At one end of a router's base the bed stops short, and the control cabinet lies in the space underneath. This part covers that space. Measure from the middle of the gap.

- Gap: 672 mm along the machine, 1,524 mm across. On one side it ends at the bed, which rises 37 mm above the bearers; on the other it ends with the base. Its other two sides are open above the bearers: the rail covers there end 1 mm below the bearers' top.
- Two steel bearers run across it, 80 mm wide and 12 mm thick. One is centred 290 mm toward the base's end, the other 336 mm toward the bed, half of it under the bed. Each has M8 threads through it, 23 mm to either side of its centre line, at ±26, ±381 and ±736 mm across the machine.
- Chips and coolant mist fall on it, and people put tools and offcuts there, up to 20 kg.
- It has to come off for work on the cabinet.
- 200 a year.

A flat plate is enough if it bridges the 546 mm between the bearers. I cut it by laser from 4 mm S235. With 200 N in the middle, carried by a strip 500 mm wide, it sags 200 × 546³ / (48 × 210,000 × 2,667) = 1.2 mm, at 20 MPa.

It is 671 mm long, which leaves 0.5 mm to the bed, and as wide as the bed at 1,524 mm. The corners have a 3 mm radius.

Eight M8 screws hold it, through 9 mm holes, four on each bearer at ±381 and ±736 mm. Along the machine they are at ±313 mm. That line lies on both bearers, so the plate fits either way round.

It weighs 0.671 × 1.524 × 0.004 × 7,850 = 32 kg, too much for one person, and it lies flat with no edge to get fingers under. So it has two M8 threads through it for lifting eyes, midway along its 671 mm and at ±600 mm across. The laser cuts their holes at 6.8 mm, for tapping. Short screws close them in use, and two people lift the plate. Each eye then carries 16 kg, or 160 N, which the three turns of thread in 4 mm of steel bear at about 3 MPa.

The part in CadQuery (millimetres):

```python
"""Deck."""

import cadquery as cq

CLEAR = {3: 3.4, 4: 4.5, 5: 5.5, 6: 6.6, 8: 9, 10: 11}


def grid(xs, ys):
    return [(x, y) for x in xs for y in ys]


def both(v, about=0):
    return (about - v, about + v)


def row(count, pitch, about=0):
    return [about + (k - (count - 1) / 2) * pitch for k in range(count)]


BASE_L = 3720
BED_L = 3048
BED_W = 1524
BEARER_COLUMN = 23
ZONE = (BED_L / 2, BED_W / 2)
ZONE_SCREWS = grid((*both(ZONE[0] / 2 - BEARER_COLUMN), *both(BED_L / 12 - BEARER_COLUMN)), row(3, 355))
BEARER_ROWS = sorted({side * ZONE[1] / 2 + y for side in (-1, 1) for _, y in ZONE_SCREWS})
DECK_L, DECK_T = BASE_L - BED_L, 4
DECK_SCREWS = grid(both(DECK_L / 2 - BEARER_COLUMN), (*BEARER_ROWS[:2], *BEARER_ROWS[-2:]))
LIFTING_EYES = grid([0], both(600))  # M8 threads, drawn at their full 8 mm; cut at 6.8 and tapped

deck = (
    cq.Workplane("XY")
    .box(DECK_L - 1, BED_W, DECK_T, centered=(True, True, False))
    .edges("|Z")
    .fillet(3)
    .faces(">Z")
    .workplane(origin=(0, 0, 0))
    .pushPoints(DECK_SCREWS)
    .hole(CLEAR[8])
    .pushPoints(LIFTING_EYES)
    .hole(8)
)

result = deck
```
